- Sliding nest of a ribbon-connector press, pushed under the ram by hand 250 times an hour. 500 a year, dry indoors.
- Datum: ram axis with the nest home; x toward the operator, y right, heights from the underside, in mm.
- Sockets lie along x: 9.7 to 57 long, cover 6.1 wide, cable seat 2.5 to 3.5 up. Ribbon to 50.8 crosses along y.
- Rail: top 33 wide at height 6. Two gibs, 77 long and 6 high, reach y ±54; M4 screws at (±31, ±38.5). One gib adjusts from outside.
- Four ribbon guides, 16 × 86 × 2.5, centred at y ±46.5: M4 slots 54 apart, travel 7.5. The rear pair comes off from 30 ways.
- Key plate: M4 at (0, 22.5), (0, 44.5). Two end stops, 6.2 wide: M3 slots, travel 8.
- Steel column at x -50. Its switch plunger (y 12, height 15) reaches x -38 and pushes back 6.6 N; the nest must stay home.
- Load: 2,493 N down.

One nest must suit every socket, and a hand moves it all day. Milled phenolic laminate keeps it near 0.33 kg (235 cm³ at 1.4 g/cm³); steel would weigh 1.8.

- **Channel:** 6.4 wide and 2.5 deep, so the cable seat lies level with the table or up to 1 above. The 11 mm below its floor rests on the rail and is only compressed: 2,493 / (9.7 × 6.1) = 42 MPa under the shortest socket and 7 under the longest. Phenolic laminate bears some 150 flatwise, so it holds.
- **Ledge:** 2.5 high, its edge 25.5 behind the axis. It guides wide ribbon once the rear guides are off.
- **Threads:** five M4 rows, at x -19.5, -12, 15, 23 and 31, extend the guides' short slots. Four M3 holes toward each end of the channel, 8 apart, do so for the end stops.
- **Size, 83 × 179:** the width carries the guides to their ends. The length leaves 8.5 to the column for an M5 stop screw and a glued magnet, which holds the nest against the plunger.
- **Gib pocket:** 1 wider than the gibs need; two M4 set-screw holes from the right side take up play.

The model, in CadQuery:

```python
"""Fixture body."""

import math
import cadquery as cq

PITCH = {3: 0.5, 4: 0.7, 5: 0.8, 6: 1, 8: 1.25}  # ISO 261 coarse
CLEAR = {3: 3.4, 4: 4.5, 5: 5.5, 6: 6.6, 8: 9}  # ISO 273 medium
COUNTERBORE = {4: (7.5, 4.4), 5: (9.5, 5.5), 6: (10.5, 6.5), 8: (14, 9)}  # diameter, depth
DRILL_POINT = 118
TAP_RUN_OUT = 3
BASE_T = 16
COLUMN_FRONT = -50
RAIL_W = 33
RAIL_T = 6.5
FIXTURE_L = 83
FIXTURE_W = 179
FIXTURE_R = 3
FIXTURE_GAP = 0.5
FIXTURE_Z = BASE_T + FIXTURE_GAP
FIXTURE_T, LEDGE_W, STRIP_T = 19.5, 16, 2.5
CHANNEL_W, CHANNEL_DEPTH = 6.4, 2.5  # takes the cover of a 2.54 mm pitch socket to IEC 60603-13, 6.1 wide, with its cable seat level with the table
GROOVE_W, GROOVE_DEPTH = RAIL_W + 1, RAIL_T - FIXTURE_GAP
GIB_L = 77
GIB_OUT = 54
GIB_ROOM, POCKET_R = 1, 3.5  # the gib at -y lies against the pocket's wall; the other has this room behind it
POCKET = (GIB_L + 1, 2 * GIB_OUT + GIB_ROOM)
GIB_SET_X = 27
GIB_SET_Z = 3.8
GIB_SET_TAP = 20
GIB_SCREW_X, GIB_SCREW_Y, GIB_SCREW_SEAT = 31, 38.5, 12.2
STRIP_Y = 46.5
STRIP_PITCH = 54
STRIP_SCREW_X, SPARE_X = (-19.5, 31), 15
BETWEEN_X, STRIP_TAP = (-12, 23), 11  # with these rows the guides close on ribbon of 4 to 26 ways; from 30 to 40 the ledge is the rear guide
STRIP_SCREW_Y = [j * (STRIP_Y + k * STRIP_PITCH / 2) for j in (-1, 1) for k in (-1, 1)]
KEY_SCREW_Y = (22.5, 44.5)
TABLE_HOLES = [(x, y) for x in (*STRIP_SCREW_X, SPARE_X, *BETWEEN_X) for y in STRIP_SCREW_Y] + [(0, y) for y in KEY_SCREW_Y]
END_STOP_X = 33
END_STOP_TRAVEL = 8
END_STOP_HOLES = [i * (END_STOP_X - k * END_STOP_TRAVEL) for i in (-1, 1) for k in range(4)]  # in the channel's floor, for sockets of 4 to 40 ways
REAR_STOP_Y = -21
REAR_STOP_Z = 31.5
REAR_STOP_TAP = 14
REAR_STOP_OUT = -COLUMN_FRONT - FIXTURE_L / 2  # centres the channel under the rod
HOME_MAGNET, HOME_MAGNET_AT, HOME_GAP = (8, 15), (-7, 28.5), 0.8  # across this gap it holds the fixture to the column with 12 N, against the plunger's 6.6
HOME_MAGNET_HOLE, HOME_MAGNET_DEPTH = 8.1, HOME_MAGNET[1] + HOME_GAP - REAR_STOP_OUT
UP = (True, True, False)


def blind_hole(places, d, depth, pilot=None, run_out=0):
    """Holes of d that end in the drill's point, or in that of a deeper pilot hole."""
    end = -depth - run_out
    point = (pilot or d) / 2 / math.tan(math.radians(DRILL_POINT / 2))
    step = [(pilot / 2, -depth), (pilot / 2, end)] if pilot else []
    section = [(0, 0), (d / 2, 0), (d / 2, -depth), *step, (0, end - point)]
    tool = cq.Workplane("XZ").polyline(section).close().revolve(360, (0, 0, 0), (0, 1, 0)).val()
    return places.cutEach(lambda place: tool.moved(place), True)


def tap(places, d, depth):
    return blind_hole(places, d, depth, d - PITCH[d], TAP_RUN_OUT * PITCH[d])


top = FIXTURE_T + STRIP_T
table = cq.Workplane("XY", origin=(0, 0, FIXTURE_T))
rear = cq.Workplane("ZY", origin=(-FIXTURE_L / 2, 0, -FIXTURE_Z))  # its points are (z, y)
side = cq.Workplane("ZX", origin=(0, FIXTURE_W / 2, 0))  # its points are (z, x)

body = cq.Workplane("XY").box(FIXTURE_L, FIXTURE_W, top, centered=UP).edges("|Z").fillet(FIXTURE_R)

# cable table, ahead of the datum ledge
body = body.cut(table.center(LEDGE_W, 0).box(FIXTURE_L, FIXTURE_W, STRIP_T, centered=UP))

# connector channel
body = body.cut(
    cq.Workplane("XY", origin=(0, 0, FIXTURE_T - CHANNEL_DEPTH)).box(FIXTURE_L, CHANNEL_W, top, centered=UP)
)

body = body.cut(cq.Workplane("XY").box(FIXTURE_L, GROOVE_W, GROOVE_DEPTH, centered=UP))

# takes the gibs
body = body.cut(
    cq.Workplane("XY", origin=(0, GIB_ROOM / 2, 0))
    .box(*POCKET, GROOVE_DEPTH, centered=UP)
    .edges("|Z")
    .fillet(POCKET_R)
)

body = (
    body.copyWorkplane(cq.Workplane("XY", origin=(0, 0, top)))
    .rarray(2 * GIB_SCREW_X, 2 * GIB_SCREW_Y, 2, 2)
    .cboreHole(CLEAR[4], COUNTERBORE[4][0], top - GIB_SCREW_SEAT)
    .pushPoints([(x, 0) for x in END_STOP_HOLES])
    .hole(3)  # M3 through
)

body = (
    body.copyWorkplane(table)
    .pushPoints([(x, y) for x, y in TABLE_HOLES if abs(y) < GIB_OUT])
    .hole(4)  # M4 through, into the pocket
)
body = tap(body.pushPoints([(x, y) for x, y in TABLE_HOLES if abs(y) > GIB_OUT]), 4, STRIP_TAP)

body = tap(body.copyWorkplane(rear).pushPoints([(REAR_STOP_Z, REAR_STOP_Y)]), 5, REAR_STOP_TAP)
body = body.pushPoints([(HOME_MAGNET_AT[1], HOME_MAGNET_AT[0])]).hole(HOME_MAGNET_HOLE, HOME_MAGNET_DEPTH)

set_screws, wall = [(GIB_SET_Z, i * GIB_SET_X) for i in (-1, 1)], FIXTURE_W / 2 - GIB_OUT - GIB_ROOM
body = body.copyWorkplane(side).pushPoints(set_screws).hole(4, wall)  # M4 through
body = blind_hole(body.pushPoints(set_screws), CLEAR[4], wall - GIB_SET_TAP)  # passes the screw and its key

result = body
```
